Two microswitches with simulated roller levers report the ends of a lifter's 16 mm stroke, and this part rides with the shaft to press them. It is held on a flat finger 7 mm wide and 11 mm high by two M2.5 threads, 5.5 mm apart along the travel. The midpoint between them is the datum. The switches' mounting line runs parallel to the travel, 15.5 mm to one side. At each end of the stroke the roller in question stands about 10.4 mm ahead of the datum. A switch trips with its roller 10.7 ±0.8 mm from the mounting line and bears 1.2 mm more, so the depth must be adjustable. Left free, the roller stands about 13 mm from that line. Its lever is a straight blade, hinged 7.6 mm from the line and 15.8 mm before the roller, so the cam passes over the blade first. Each must trip shortly before the stop, for 2.5 million lifts. 300 lifters are built yearly.

A flat profile does all the work, so the cam is laser-cut from 3 mm stainless 304 and tumbled, which smooths the ramps for the rollers.

The working face stands 10.1 mm from the switches' mounting line. That presses the lever 0.6 mm past its nominal trip point, half of what it bears. The trip point varies by 0.8 mm, so the two screw holes are slots that let the cam move 1 mm either way. One cam serves both switches, and their trip points can lie 1.6 mm apart, more than the 1.2 mm that a lever bears. The cam is then set aslant as well: 1.6 mm over the 20.8 mm between the places where the rollers rest takes only 0.4 mm between the two screws.

The flat part of the face is 22 mm long, 11 mm each way, so it has just passed under the roller at 10.4 mm when the shaft stops. A 45 degree ramp of 2.4 mm at each end lifts the roller gently, and the switch trips a little under 2 mm before the stop. The free roller stands 2.9 mm beyond the working face, more than the ramp's height, but the ramp's inner corner meets the lever's blade first and presses the roller 0.5 mm down, so that it lands on the ramp and not on the cam's end. The back corners are rounded to 2.4 mm.

The part in CadQuery (millimetres):

```python
"""Switch cam."""

import cadquery as cq

CLEAR = {2: 2.4, 2.5: 2.9, 3: 3.4, 4: 4.5, 5: 5.5}
FINGER_X = -3
SWITCH_X = 12.5
CAM_GAP, CAM_W, CAM_T, CAM_DWELL, CAM_RAMP, CAM_SET = 10.1, 11, 3, 22, 2.4, 1
CAM_SCREW_PITCH = 5.5


def cam_outline():
    """y runs along the stroke; the face with its two ramps looks toward the switches, along +x.
    The midpoint between the finger's threads lies at x = FINGER_X, not at the origin."""
    return (
        cq.Sketch()
        .push([(SWITCH_X - CAM_GAP - CAM_W / 2, 0)])
        .rect(CAM_W, CAM_DWELL + 2 * CAM_RAMP)
        .reset()
        .vertices(">X")
        .chamfer(CAM_RAMP)
        .reset()
        .vertices("<X")
        .fillet(CAM_RAMP)
        .reset()
        .push([(FINGER_X, -CAM_SCREW_PITCH / 2), (FINGER_X, CAM_SCREW_PITCH / 2)])
        .slot(2 * CAM_SET, CLEAR[2.5], mode="s")
        .reset()
    )


cam = cq.Workplane("XY").placeSketch(cam_outline()).extrude(CAM_T)

result = cam
```
